- Upper half of a toy robot's hollow left arm, bent at the elbow and ending in a closed fist. It meets the lower half on a level plane through the shoulder axis.
- Datum: the shoulder axis at the robot's middle; x outward, y back.
- Shoulder shaft: 10 mm across, ending at x = 48.3, with a collar 13.2 mm across from x = 37.2 to 38.9. The torso's side is at x = 34.7.
- A 4 mm ball in the shaft at x = 45 is pressed upward by 6 N. It must carry the arm, yet let a child force it round.
- From the lower half come 2.4 mm pegs, 3 mm long, at (51.6, −17.4) and (62.4, −40.5), and 2.6 mm tapping screws at (46, −10) and (55.6, −27.4).
- A guard loop passes above: underside 11.1 mm over the axis at x = 33, rising outward at 12°. In the dance the arm swings from 15° above level to 35° below.
- Pulls of 70 N: outward at the shoulder, forward at the fist, 41 mm ahead of the axis.
- 100,000 a year.

The outward pull decides the shoulder. The arm's root wall, 1.8 mm thick, closes round the shaft inside the collar, so 70 N bears on a ring of 55 mm² at 1.3 MPa and no screw has to hold it. A 1.2 mm rib stands on the collar's other side.

A second rib, 2.4 mm thick at x = 45, is the outer bearing. It has a square V notch for the ball: at 45° the ball holds the arm in the dance and rides out when a child forces it. Shaft seats are 10.2 mm across.

ABS, injection moulded, drawn straight up from the seam. The upper arm's wall is 2.2 mm and the fist's 2 mm. Screw posts are 5.5 mm across with holes 6.6 mm deep, and the peg sockets are 2.7 mm.

The upper arm's radius is 11.2 mm at the shoulder. With the raised plate it passes under the loop throughout the dance. The star is only 0.7 mm proud of the arm: with the arm 15° up, its front edge clears the loop by 0.4 mm. At 1 mm it would clear by only 0.1 mm, which the play in the shaft's seat can take up, so it might rub. Forced higher, the arm stops with its front on the loop at about 24°. Grooves, fingers and a hand guard are styling.

CAD program (CadQuery, mm):

```python
"""Left arm top."""

import math
import cadquery as cq

WALL = 2
PIN_DRAFT = 0.6
FIT = 0.15  # between mouldings that lie on one another
PILOT, BOSS = 2.1, 5.5
PLAY = 0.2  # in running fits
HUB_D = 10
DETENT_X = 45
RACE_T = 2.4
BALL_D = 4
BALL_Z = 3.9
ARM_ROOT, SHOULDER, ELBOW, WRIST = 35, (41, -1), (50.3, -14), (58.2, -34)
SHOULDER_R, ELBOW_R, ARM_RIBS, ARM_RIB_PITCH = 11.2, 10.4, 4, 2.5
FOREARM = [(6.4, 8.1), (9.4, 8.9), (12.4, 7.9), (16.5, 8.5), (23, 6)]  # along it, radius: a ring, then the cuff
FIST_AT, FIST_TURN, FIST_W, FIST_L, FIST_H = (59.6, -41), 10, 20, 15, 7.4
PAULDRON = [(38, 9), (52, 9), (62, -8), (60, -19), (50, -18, 3), (45.5, -8, 6), (38, -3, 3)]
STAR_AT, STAR_R = (41.6, -3), 3.6
PAULDRON_DASHES = [((46, -7.6), (48.8, -8.5)), ((48.6, -12), (51.4, -13.2))]
ARM_PEGS, PEG_D, RIB = [(51.6, -17.4), (62.4, -40.5)], 2.4, 1.2
ARM_SCREWS = [(46, -10), (55.6, -27.4)]  # from underneath


def rectangle(u, v, width, height, radius=0):
    return [(u + i * width / 2, v + j * height / 2, radius) for i, j in ((1, -1), (1, 1), (-1, 1), (-1, -1))]


def polar(radius, angle, about=(0, 0)):
    return about[0] + radius * math.cos(math.radians(angle)), about[1] + radius * math.sin(math.radians(angle))


def bearing(a, b):
    return math.degrees(math.atan2(b[1] - a[1], b[0] - a[0]))


def oblong(a, b, width):
    """A round-ended bar or slot whose ends are centred on a and b."""
    way = bearing(a, b)
    return [(*polar(width / math.sqrt(2), way + turn, end), width / 2 - 0.02) for end, turn in ((b, -45), (b, 45), (a, 135), (a, 225))]


def profile(outline, plane=cq.Plane.XY(), inset=0):
    """The wire of an outline, with every side moved inward by inset."""
    corners = [cq.Vector(p[0], p[1], 0) for p in outline]
    sense = math.copysign(1, sum(a.cross(b).z for a, b in zip(corners, corners[1:] + corners[:1])))
    turns = []
    for k, corner in enumerate(corners):
        come = (corner - corners[k - 1]).normalized()
        go = (corners[(k + 1) % len(corners)] - corner).normalized()
        moved = corner + cq.Vector(0, 0, sense).cross(come + go) * (inset / (1 + come.dot(go)))
        radius = outline[k][2] if len(outline[k]) > 2 else 0
        radius = radius and max(radius - inset * sense * math.copysign(1, come.cross(go).z), 0.1)
        reach = radius * math.tan(come.getAngle(go) / 2)
        turns.append((moved - come * reach, moved + go * reach, radius))
    wire = cq.Workplane(plane).moveTo(turns[-1][1].x, turns[-1][1].y)
    for start, end, radius in turns:
        wire = wire.lineTo(start.x, start.y)
        if radius:
            wire = wire.tangentArcPoint((end.x, end.y), relative=False)
    return wire.close()


def rise(outline, z0, z1, draft):
    """An (x, y) outline drawn along Z; it narrows toward z1."""
    lean = abs(z1 - z0) * math.tan(math.radians(draft))
    bottom = profile(outline, cq.Plane.XY((0, 0, z0))).val()
    top = profile(outline, cq.Plane.XY((0, 0, z1)), lean).val()
    return cq.Workplane(obj=cq.Solid.makeLoft([bottom, top], True))


def rod(start, end, d, draft=0.0):
    """A round post or hole, d across at start; it narrows toward end."""
    start = cq.Vector(start)
    way = cq.Vector(end) - start
    lean = way.Length * math.tan(math.radians(draft))
    if draft:
        return cq.Workplane(obj=cq.Solid.makeCone(d / 2, d / 2 - lean, way.Length, start, way))
    return cq.Workplane(obj=cq.Solid.makeCylinder(d / 2, way.Length, start, way))


def turned(points, plane=cq.Plane.XY()):
    """An outline of (distance along the plane's x axis, radius), revolved about that axis."""
    return profile(points, plane).revolve(360, (0, 0, 0), (1, 0, 0))


def along(a, b):
    """The plane of the arm's seam with its x axis from a toward b."""
    return cq.Plane(origin=(*a, 0), xDir=(b[0] - a[0], b[1] - a[1], 0), normal=(0, 0, 1))


def rounded_block(outline, height, radius):
    """A drafted block on the seam whose top edge is rounded."""
    return rise(outline, -0.5, height, 1.5).faces(">Z").edges().fillet(radius)


def upper_arm(grow):
    length = math.dist(SHOULDER, ELBOW)
    first, last = SHOULDER_R + grow, ELBOW_R + grow
    return (
        cq.Workplane(along(SHOULDER, ELBOW))
        .moveTo(-first, 0)
        .threePointArc(polar(first, 133.5), polar(first, 87))
        .lineTo(*polar(last, 87, (length, 0)))
        .threePointArc(polar(last, 43.5, (length, 0)), (length + last, 0))
        .close()
        .revolve(360, (0, 0, 0), (1, 0, 0))
    )


def on_fist(body):
    """A body drawn about the fist's centre, put in its place on the arm."""
    return cq.Workplane(obj=body.val().moved(cq.Location((*FIST_AT, 0), (0, 0, 1), FIST_TURN)))


def arm_fittings():
    """The rib behind the hub's collar, the rib that is its second bearing, and the posts of screws and pegs."""
    fittings = rise(rectangle(ARM_ROOT + 4.8, 0, RIB, 26), 0, 11, -0.5)
    fittings = fittings.union(rise(rectangle(DETENT_X, 2, RACE_T, 20), 0, 11, -0.5))
    for x, y in ARM_SCREWS:
        fittings = fittings.union(rod((x, y, 0), (x, y, 12), BOSS, -0.6))
    for x, y in ARM_PEGS:
        fittings = fittings.union(rod((x, y, 0), (x, y, 12), 5, -1))
    return fittings


def detent_notch():
    """The square V in the bearing rib in which the ball sits."""
    apex = BALL_Z + BALL_D / math.sqrt(2)
    return (
        cq.Workplane("YZ", origin=(DETENT_X, 0, 0))
        .polyline([(0, apex), (-3, apex - 3), (3, apex - 3)])
        .close()
        .extrude(RACE_T / 2 + 0.3, both=True)
    )


def arm_room():
    way = bearing(ELBOW, WRIST)
    return (
        upper_arm(-2.2)
        .union(rod(ELBOW, polar(math.dist(ELBOW, WRIST) + 3, way, ELBOW), 10.4))
        .union(rod(ELBOW, polar(18.5, way, ELBOW), 12.6))
        .union(on_fist(rounded_block(rectangle(0, -0.5, FIST_W - 4, FIST_L - 2.5, 3.4), FIST_H - WALL, 2.6)))
        .cut(turned([(20, 0), (ARM_ROOT + 1.8, 0), (ARM_ROOT + 2.2, 20), (20, 20)]))
        .cut(arm_fittings())
    )


# Half of the left arm, lying on its seam
arm = upper_arm(0)
for k in range(ARM_RIBS):  # grooves round the upper arm
    at = 3 + k * ARM_RIB_PITCH
    radius = SHOULDER_R - (SHOULDER_R - ELBOW_R) * at / math.dist(SHOULDER, ELBOW)
    arm = arm.cut(turned([(at - 1.05, radius + 0.2), (at, radius - 0.35, 0.8), (at + 1.05, radius + 0.2)], along(SHOULDER, ELBOW)))

forearm = (
    cq.Workplane(along(ELBOW, WRIST))
    .moveTo(*FOREARM[0])
    .threePointArc(FOREARM[1], FOREARM[2])
    .threePointArc(FOREARM[3], FOREARM[4])
    .lineTo(FOREARM[-1][0], 0)
    .lineTo(0, 0)
    .lineTo(0, ELBOW_R - 0.6)
    .lineTo(FOREARM[0][0] - 1, ELBOW_R - 1.4)
    .close()
    .revolve(360, (0, 0, 0), (1, 0, 0))
)

finger = FIST_W / 4
fist = rounded_block(rectangle(0, 0.5, FIST_W, FIST_L, 5.5), FIST_H, 4.2)
for k in range(4):
    reach = FIST_L / 2 + (1.6, 2.4, 2, 1)[k]
    fist = fist.union(
        rounded_block(rectangle((k - 1.5) * (finger - 0.2), 3.5 - reach, finger + 0.9, 7, 2.8), FIST_H - (0.3, 0.2, 0.6, 1.4)[k], 2.3)
    )
# the guard on the back of the hand
fist = fist.union(rounded_block([(8.6, -3.4, 2.6), (7, 6.4, 4), (-7, 6.4, 4), (-8.6, -3.4, 2.6)], FIST_H + 1.2, 2))

arm = arm.union(forearm).union(on_fist(fist))
arm = arm.union(rise(PAULDRON, -1, 15, 1).intersect(upper_arm(0.5)))
star = [polar(STAR_R * (0.45 if k % 2 else 1), 36 * k - 70, STAR_AT) for k in range(10)]
arm = arm.union(rise(star, 2, 15, 0).intersect(upper_arm(0.7)))  # low enough to pass under the guard loop
for a, b in PAULDRON_DASHES:
    arm = arm.union(rise(oblong(a, b, 1), 2, 15, 0).intersect(upper_arm(1)))

arm = arm.cut(turned([(20, 0), (ARM_ROOT, 0), (ARM_ROOT + 0.4, 20), (20, 20)]))
arm = arm.intersect(cq.Workplane("XY").box(300, 300, 100, centered=(True, True, False)))
arm = arm.cut(arm_room())
arm = arm.cut(rod((ARM_ROOT - 1, 0, 0), (DETENT_X + RACE_T / 2 + 0.3, 0, 0), HUB_D + PLAY))
arm = arm.cut(detent_notch())
for x, y in ARM_PEGS:
    arm = arm.cut(rod((x, y, 0), (x, y, 5.2), PEG_D + 2 * FIT, PIN_DRAFT))
for x, y in ARM_SCREWS:
    arm = arm.cut(rod((x, y, 0), (x, y, 6.6), PILOT + 0.06, PIN_DRAFT))
    arm = arm.cut(rod((x, y, 0), (x, y, 0.4), PILOT + 0.6, 45))

result = arm
```
